Part: the upright strip that forms the outer layer of a round wooden basket's wall. Nine stand 40° apart. This plain version is needed 160,000 times a year.

Heights are from the table, radii from the basket's axis.
- **Top:** level with the rim at 108 mm, inside a round band of 74 mm inside radius.
- **Behind it:** an inner layer, half a pitch round, with 17 mm gaps at the rim to be covered by at least 4 mm each side. Its outside lies at a radius of about 73 mm at the rim and, in the middle of each strip, 69 mm at a height of 45 mm and 63 mm at 14 mm, then turns under to a flat at 4 mm.
- **Foot:** fills the 1 mm between that flat and a disc of 43 mm radius whose top is at 3 mm.
- **Staples:** one at the rim and one in the foot at 35 mm radius, both 10° to one side of the strip's middle.

It carries about 2 N upward at proof load. Its outside is on show, and should look red and ribbed.

The slot at the foot sets the thickness, so this is 1 mm maple veneer with its grain running lengthwise, cut flat and then bent hot and damp.

A width of 34 mm covers the 17 mm gap with about 8 mm to spare on each side, and leaves nearly 3 mm of wood between the rim staple and the edge. A flat head that wide would miss a round rim by 2 mm at its edges, so both sides of the head bend in by 10° on a 10 mm radius.

The wall leans in by 1.5°, curves on a 120 mm radius to 19°, and turns under through a 12 mm knee. Nine full-width feet would collide near the centre. From a radius of 48 mm each one therefore tapers, to 18.7 mm at its toe at 27 mm, with about 1 mm between neighbours.

Five scores, 0.6 mm wide and 0.3 mm deep, make six ribs and leave 0.7 mm of wood beneath. The red stain is sprayed on after bending, as soaking would open the bends.

The model, in CadQuery:

```python
"""Outer stave."""

from math import cos, radians, sin, tan
import cadquery as cq

RIM_D, HEIGHT = 150, 108
VENEER = 1
DISC_T = 3
STAVES = 9  # in each layer
PITCH = 360 / STAVES
STAVE_W = 34
RADIUS, LEAN, LEVEL = 72.65, 1.5, DISC_T  # inside radius at the rim, lean of the wall, level of the feet
CUP_Y, CUP = 6, 10  # place and angle of the cup
CUP_R = 10  # both sides of the head bend in to follow the round rim
BELLY_R, TUCK = 120, 19  # the belly curves in to this angle from upright
KNEE_R = 12
LAND = 1.5  # straight between two bends
TOE_R, TOE_GAP = 27, 1  # where the tapered feet end, and the room between them
TAPER = tan(radians(PITCH / 2))
TOE_W = 2 * TOE_R * TAPER - TOE_GAP
HEEL_R = TOE_R + (STAVE_W - TOE_W) / 2 / TAPER
RIBS, SCORE_W, SCORE_DEPTH = 6, 0.6, 0.3  # an outer stave is scored into ribs from end to end while flat; on its outside only
SCORES = [STAVE_W * (k / RIBS - 0.5) for k in range(1, RIBS)]
FLOOR_Z = 2 * (DISC_T + VENEER)


def straights():
    """Lengths of a stave's wall and of its foot."""
    a, b = radians(LEAN), radians(TUCK)
    bow_down = BELLY_R * (sin(b) - sin(a)) + LAND * cos(b) + KNEE_R * (1 - sin(b))
    bow_in = BELLY_R * (cos(a) - cos(b)) + LAND * sin(b) + KNEE_R * cos(b)
    wall = (HEIGHT - LEVEL - VENEER - bow_down) / cos(a)
    return wall, RADIUS - wall * sin(a) - bow_in - TOE_R


def cup_line():
    """Where one side of the head starts to bend in; it meets the edge just above the belly."""
    return cq.Vector(0, CUP_Y, 0), cq.Vector(straights()[0] - LAND, STAVE_W / 2, 0)


def round_bend(centre, radius, angle, along=0):
    """A point so far round a bend, clockwise from its top, and then so far along the tangent."""
    a = radians(angle)
    return (
        centre[0] + radius * sin(a) + along * cos(a),
        centre[1] + radius * cos(a) - along * sin(a),
    )


def bent_strip(out=0):
    """A strip of veneer in a stave's shape, so far out from its inside face, standing round the basket's axis."""
    (top, edge), (wall, foot), far = cup_line(), straights(), out + VENEER

    # Wall, with its cupped head
    line = edge - top
    cup = (0, -CUP_R)
    head = (
        cq.Workplane(cq.Plane(origin=top, xDir=cq.Vector(0, 0, 1).cross(line), normal=line))
        .moveTo(-STAVE_W, out)
        .lineTo(0, out)
        .threePointArc(round_bend(cup, CUP_R + out, CUP / 2), round_bend(cup, CUP_R + out, CUP))
        .lineTo(*round_bend(cup, CUP_R + out, CUP, STAVE_W))
        .lineTo(*round_bend(cup, CUP_R + far, CUP, STAVE_W))
        .lineTo(*round_bend(cup, CUP_R + far, CUP))
        .threePointArc(round_bend(cup, CUP_R + far, CUP / 2), (0, far))
        .lineTo(-STAVE_W, far)
        .close()
        .extrude(HEIGHT, both=True)
        .intersect(cq.Workplane("XY").box(wall, STAVE_W / 2, STAVE_W, centered=(False, False, True)))
    )
    head = head.union(head.mirror("XZ"))

    # Belly, knee and foot
    tuck, flat = TUCK - LEAN, 90 - LEAN  # angles from the wall
    belly = (wall, -BELLY_R)
    knee = round_bend(belly, BELLY_R - KNEE_R, tuck, LAND)
    tail = (
        cq.Workplane("XZ")
        .moveTo(wall, out)
        .threePointArc(round_bend(belly, BELLY_R + out, tuck / 2), round_bend(belly, BELLY_R + out, tuck))
        .lineTo(*round_bend(knee, KNEE_R + out, tuck))
        .threePointArc(round_bend(knee, KNEE_R + out, (tuck + flat) / 2), round_bend(knee, KNEE_R + out, flat))
        .lineTo(*round_bend(knee, KNEE_R + out, flat, foot))
        .lineTo(*round_bend(knee, KNEE_R + far, flat, foot))
        .lineTo(*round_bend(knee, KNEE_R + far, flat))
        .threePointArc(round_bend(knee, KNEE_R + far, (tuck + flat) / 2), round_bend(knee, KNEE_R + far, tuck))
        .lineTo(*round_bend(belly, BELLY_R + far, tuck))
        .threePointArc(round_bend(belly, BELLY_R + far, tuck / 2), (wall, far))
        .close()
        .extrude(STAVE_W / 2, both=True)
    )
    return (
        head.union(tail)
        .rotate((0, 0, 0), (0, 1, 0), 90 + LEAN)
        .translate((RADIUS, 0, HEIGHT))
    )


scores = (
    cq.Workplane("XY")
    .pushPoints([(0, y) for y in SCORES])
    .box(2 * RIM_D, SCORE_W, 3 * HEIGHT)
    .intersect(bent_strip(VENEER - SCORE_DEPTH))
)

# the foot tapers to its sector of the base
taper = (
    cq.Workplane("XY")
    .polyline([(TOE_R, TOE_W / 2), (HEEL_R, STAVE_W / 2), (HEEL_R, STAVE_W), (TOE_R, STAVE_W)])
    .close()
    .extrude(FLOOR_Z)
)

stave = bent_strip().cut(scores).cut(taper).cut(taper.mirror("XZ"))

result = stave
```
